It joins payload, guides and ball nut of a linear slide. Datum: carriage middle; z from the slide's underside, motor toward −y.
- Four guide blocks, 34 x 57, tops at z 63, centred at x ±54, y ±42; M4 threads 26 x 26.
- Nut housing 52 x 40, centred, top at z 74; M5 threads 42 x 24. Two dowels, 4 mm, at x ±21 stand out 5 and push with up to 3.6 kN along y. The housing must settle 0.25 sideways.
- Nut greased from +y, along x 0, z 81. Its elbow nipple, 9 square, stands at y 25 and reaches z 85.5.
- Fixed cover: skirts at x ±71.5 down to z 77, roof underside z 92, top z 95. Two pin ports, 8 wide, hang from the roof at x ±57 down to z 82.5, along its whole length. Frame walls: z 61, from x 77.5.
- Bumpers, 20 mm, at x ±38, z 75; tips at y −62 and +80 at the ends of travel. The first pair's support fills x ±50 up to y −80.
- Payload 88 kg, M6, above the cover; 694 N anywhere.
- 1,000 yearly.

The payload sits above a cover that the carriage cannot cross, so a table under the cover carries a rib at each side. This section is constant, and is extruded in 6063-T6.

The table is 12 thick over the outer half of each guide block, with its top 2 below the skirts. It thickens in the middle to z 87, which leaves 13 above the nut housing. The ribs, 12 thick, pass the cover with 2.5 and end 10 above it, with four M6 threads each.

The load face is milled first. Its holes are drilled through, so that screws can hold the carriage on that face while all seats are cut in one set-up. One lip locates a row of blocks; the other row has 0.5 of play until tightened.

Cross slots 4.03 wide take the dowels' thrust and let the housing shift sideways. At the motor end a recess of 120 x 18 receives bumpers and support. A 20 mm slot at the other end admits the grease gun.

The model, in FreeCAD:

```python
"""Carriage."""

import math
import FreeCAD as App
import Part
from FreeCAD import Vector

WIDTH = 170
SIDE_X = WIDTH / 2
EDGE = 0.3  # broken edges, and the mouths of dowel holes
SKIM = 0.5  # stock on sawn ends, and on the milled faces of the carriage
PITCH = {3: 0.5, 4: 0.7, 5: 0.8, 6: 1, 8: 1.25, 12: 1}
CLEAR = {4: 4.5, 5: 5.5, 6: 6.6, 8: 9}
SINK = {4: 8, 5: 10, 6: 11, 8: 14}
DOWEL_SLIP = 4.03
DOWEL_ROOM = 6
SEAT_Z = 39
PROFILE_R = 0.6  # corner radius of the dies
CHAMBER_R = 1.5
RAIL_X = 54
GUIDE_HEIGHT = 24
GUIDE_WIDTH = 34
GUIDE_HOLES = 26
GUIDE_M = 4
GUIDE_Y = 42  # from the carriage's middle
CARRIAGE_LENGTH, CARRIAGE_WIDTH = 160, 172
RIB, RIB_Z, RIB_BREAK = 12, 105, 0.8
RIB_X = (CARRIAGE_WIDTH - RIB) / 2
LOAD_M, LOAD_PITCH, LOAD_THREAD, LOAD_MOUTH = 6, 42.5, 12, 8
TABLE_Z = SEAT_Z + GUIDE_HEIGHT  # underside, on the blocks
BRIDGE_Z = 75
RELIEF_X, RELIEF_RUN, RELIEF_Z = 74, 2.5, 65.5  # step that clears the base's wall
HUMP_X, HUMP_FOOT_X, HUMP_Z = 46, 55, 87
TUNNEL_X, TUNNEL_SEAT_X, TUNNEL_Z = 28, 27, 74  # room for the nut; its seat is milled clear of the walls
LIP_Z = 60  # lips beside the blocks; the one at +x is their datum
TABLE_GRIP = 7.5  # metal under the heads of the carriage's screws
FIXTURE_HOLE, FIXTURE_HOLES = 5.5, (65, 84)  # through the lips, for the screws that hold it while its load face is milled
GREASE_SLOT = 20  # way for a grease gun from the far end, under the payload
RECESS_WIDTH, RECESS_DEPTH, RECESS_R = 120, 18, 11  # in its motor end, under the cover: room for the bumpers
FLANGE_THICK = 10
HOUSING_LENGTH = 40
HOUSING_FLOAT = 0.6  # its dowels take the thrust in cross slots of the carriage, which let it settle sideways on the screw
HOUSING_HOLES = (42, 24)
HOUSING_M = 5


def pair(*points):
    """Each point and its mirror image across the middle."""
    return [(side * p[0], *p[1:]) for p in points for side in (-1, 1)]


def both_halves(half):
    """A whole outline from its +x half."""
    return [*half, *[(-x, z) for x, z in reversed(half)]]


def grid(across, along, middle=0):
    return pair((across / 2, middle - along / 2), (across / 2, middle + along / 2))


def top(z, points, room):
    """Copies of the room below these points at height z."""
    return [room.translated(Vector(x, y, z)) for x, y in points]


def tap_drill(m):
    return round(m - PITCH[m] + 0.01, 1)


def plain(d, depth, lead_in=0):
    """The room of a plain hole below z = 0, with a chamfered mouth."""
    room = Part.makeCylinder(d / 2, depth, Vector(0, 0, -depth))
    if lead_in:
        mouth = Part.makeCone(d / 2, d / 2 + lead_in, lead_in, Vector(0, 0, -lead_in))
        room = room.fuse(mouth).removeSplitter()
    return room


def counterbored(m, sink, through):
    """The room of a sunk socket screw below z = 0."""
    return plain(SINK[m], sink, EDGE).fuse(plain(CLEAR[m], through)).removeSplitter()


def slot(start, end, width, height):
    """An upright prism with round ends about these two points."""
    along = (end - start).normalize() * (width / 2)
    aside = Vector(-along.y, along.x, 0)
    outline = Part.Wire([
        Part.LineSegment(start - aside, end - aside).toShape(),
        Part.Arc(end - aside, end + along, end + aside).toShape(),
        Part.LineSegment(end + aside, start + aside).toShape(),
        Part.Arc(start + aside, start - along, start - aside).toShape(),
    ])
    return Part.Face(outline).extrude(Vector(0, 0, height))


def corners(shape, *points):
    """The extrusion's long edges at these points (x, z) and at their mirror images."""
    return [e for e in shape.Edges
            if any(math.hypot(abs(e.CenterOfMass.x) - x, e.CenterOfMass.z - z) < 0.01 for x, z in points)]


def upright(shape):
    """The upright edges of a prism."""
    return [e for e in shape.Edges if e.BoundBox.ZLength > 1]


GUIDE_PLACES = grid(2 * RAIL_X, 2 * GUIDE_Y)  # on the carriage
GUIDE_SCREW_PLACES = [(x + u, y + v) for x, y in GUIDE_PLACES for u, v in grid(GUIDE_HOLES, GUIDE_HOLES)]
LOAD_PLACES = pair(*[(RIB_X, (k - 1.5) * LOAD_PITCH) for k in range(4)])
HOUSING_DOWEL_X = HOUSING_HOLES[0] / 2
GREASE_Y = (HOUSING_LENGTH + FLANGE_THICK) / 2  # on the carriage


def carriage_extrusion():
    """The carriage as extruded: a bridge with a tunnel for the nut, and a rib at each side."""
    outside, inside = CARRIAGE_WIDTH / 2, CARRIAGE_WIDTH / 2 - RIB
    lip_x = RAIL_X - GUIDE_WIDTH / 2 + SKIM
    outline = both_halves([
        (TUNNEL_X, TUNNEL_Z - SKIM), (TUNNEL_X, LIP_Z), (lip_x, LIP_Z), (lip_x, TABLE_Z - SKIM), (RELIEF_X, TABLE_Z - SKIM),
        (RELIEF_X + RELIEF_RUN, RELIEF_Z), (outside, RELIEF_Z), (outside, RIB_Z + SKIM), (inside, RIB_Z + SKIM),
        (inside, BRIDGE_Z), (HUMP_FOOT_X, BRIDGE_Z), (HUMP_X, HUMP_Z),
    ])
    points = [Vector(x, -CARRIAGE_LENGTH / 2, z) for x, z in outline]
    section = Part.Face(Part.makePolygon(points + points[:1]))
    body = section.extrude(Vector(0, CARRIAGE_LENGTH, 0))
    body = body.makeFillet(CHAMBER_R, corners(body, (inside, BRIDGE_Z), (HUMP_FOOT_X, BRIDGE_Z), (HUMP_X, HUMP_Z)))
    body = body.makeFillet(SKIM, corners(body, (TUNNEL_X, LIP_Z)))
    return body.makeFillet(PROFILE_R, corners(body, (outside, RELIEF_Z)))


def carriage_plan():
    """The carriage from above, with the ribs' outer corners broken, as a prism up to the load face."""
    plan = Part.makeBox(CARRIAGE_WIDTH, CARRIAGE_LENGTH, RIB_Z, Vector(-CARRIAGE_WIDTH / 2, -CARRIAGE_LENGTH / 2, 0))
    plan = plan.makeChamfer(RIB_BREAK, upright(plan))
    recess = Part.makeBox(RECESS_WIDTH, 2 * RECESS_DEPTH, RIB_Z,
                          Vector(-RECESS_WIDTH / 2, -CARRIAGE_LENGTH / 2 - RECESS_DEPTH, 0))
    recess = recess.makeFillet(RECESS_R, upright(recess))
    return plan.cut(recess)


datum_x = RAIL_X - GUIDE_WIDTH / 2
inner = [(x, y) for x, y in GUIDE_SCREW_PLACES if abs(x) < RAIL_X]
outer = [(x, y) for x, y in GUIDE_SCREW_PLACES if abs(x) > RAIL_X]

carriage = carriage_extrusion()
for x, width, z in (
    (datum_x, SIDE_X, TABLE_Z),  # seat of the datum row of blocks
    (SKIM - datum_x - SIDE_X, SIDE_X, TABLE_Z),  # seat of the row that floats
    (-TUNNEL_SEAT_X, 2 * TUNNEL_SEAT_X, TUNNEL_Z),  # seat of the nut housing
):
    carriage = carriage.cut(Part.makeBox(width, CARRIAGE_LENGTH, RIB, Vector(x, -CARRIAGE_LENGTH / 2, z - RIB)))
carriage = carriage.common(carriage_plan()).removeSplitter()
carriage = carriage.makeChamfer(RIB_BREAK, [e for e in carriage.Edges if e.CenterOfMass.z > RIB_Z - 0.01])

carriage = carriage.cut(top(RIB_Z, LOAD_PLACES, plain(LOAD_M, LOAD_THREAD, (LOAD_MOUTH - LOAD_M) / 2)))
# drilled through: screws in them hold it while its seats are milled
carriage = carriage.cut(top(RIB_Z, LOAD_PLACES, plain(tap_drill(LOAD_M), RIB_Z - RELIEF_Z)))
for height, places in ((HUMP_Z, inner), (BRIDGE_Z, outer)):
    screw = counterbored(GUIDE_M, height - TABLE_Z - TABLE_GRIP, height - TABLE_Z)
    carriage = carriage.cut(top(height, places, screw))
screw = counterbored(HOUSING_M, HUMP_Z - TUNNEL_Z - TABLE_GRIP, HUMP_Z - TUNNEL_Z)
carriage = carriage.cut(top(HUMP_Z, grid(*HOUSING_HOLES), screw))

# cross slots for the nut housing's dowels
dowel_slot = slot(Vector(-HOUSING_FLOAT / 2, 0, 0), Vector(HOUSING_FLOAT / 2, 0, 0), DOWEL_SLIP, DOWEL_ROOM)
carriage = carriage.cut(top(TUNNEL_Z, pair((HOUSING_DOWEL_X, 0)), dowel_slot)).removeSplitter()
mouths = [e for e in carriage.Edges
          if abs(e.CenterOfMass.z - TUNNEL_Z) < 0.01
          and math.hypot(abs(e.CenterOfMass.x) - HOUSING_DOWEL_X, e.CenterOfMass.y) < DOWEL_SLIP]
carriage = carriage.makeChamfer(EDGE, mouths)

carriage = carriage.cut(top(HUMP_Z, grid(*FIXTURE_HOLES), plain(FIXTURE_HOLE, HUMP_Z - LIP_Z)))
carriage = carriage.cut(slot(Vector(0, GREASE_Y, TUNNEL_Z), Vector(0, CARRIAGE_LENGTH, TUNNEL_Z),
                             GREASE_SLOT, HUMP_Z - TUNNEL_Z))

result = carriage.removeSplitter()
Part.show(result)
```
